A pipe crawler is lowered by a wire bail, which lies folded along both sides of its camera lift while it drives. One rest on each side holds the bail up. The same spot also has to secure the end of the lift's pivot shaft.

- Datum: the outer face of the lift's side plate, on the shaft's axis.
- The plate is 2.5 mm thick with a 3.4 mm hole. Behind it stands the shaft's end, with an M3 thread 8 mm deep.
- The bail's leg is 4 mm wire, 3.4 to 7.4 mm out from the face. Its centreline should pass 6 to 7 mm above the shaft's axis.
- Load: the bail, about 70 g, let fall by hand.
- Nothing should stand out to catch the rope.
- Wet and gritty; 600 a year.

A plain round stud does both jobs. At 9 mm across it holds the wire's centre 4.5 + 2 = 6.5 mm above the axis. It is 8.5 mm long with a 0.5 mm chamfer, so the leg, which ends 7.4 mm out, lies wholly on the cylinder.

An M3 × 14 screw passes through the stud into the shaft. Under its head are 5.5 mm of stud and 2.5 mm of plate, which leaves 6 mm of thread in the shaft. The head sinks into a counterbore 6 mm wide and 3 mm deep, flush with the end, where no rope can catch it.

The stud is turned from 303 bar and finished in one chucking, for this steel cuts freely and, once passivated, stands dirty water.

CAD program (FreeCAD, mm):

```python
"""Bail rest."""

import FreeCAD as App
import Part
from FreeCAD import Vector

LEAD = 0.5  # lead-in chamfer
REST_D, REST_L, REST_BORE, REST_WEB = 9, 8.5, 6, 5.5
CLEAR = {1.6: 1.8, 2: 2.4, 2.5: 2.9, 3: 3.4, 4: 4.5}


def section(*points):
    """Half the section of a round piece, as (diameter, z); a third number is a chamfer at that corner."""
    corners = [Vector(p[0] / 2, 0, p[1]) for p in points]
    outline = []
    for k, p in enumerate(points):
        here, neighbours = corners[k], (corners[k - 1], corners[(k + 1) % len(points)])
        outline += [here + (other - here).normalize() * p[2] for other in neighbours] if len(p) > 2 else [here]
    return Part.Face(Part.makePolygon(outline + outline[:1]))


profile = section((CLEAR[3], 0), (REST_D, 0), (REST_D, REST_L, LEAD), (REST_BORE, REST_L), (REST_BORE, REST_WEB), (CLEAR[3], REST_WEB))

result = profile.revolve(Vector(0, 0, 0), Vector(0, 0, 1), 360)
Part.show(result)
```
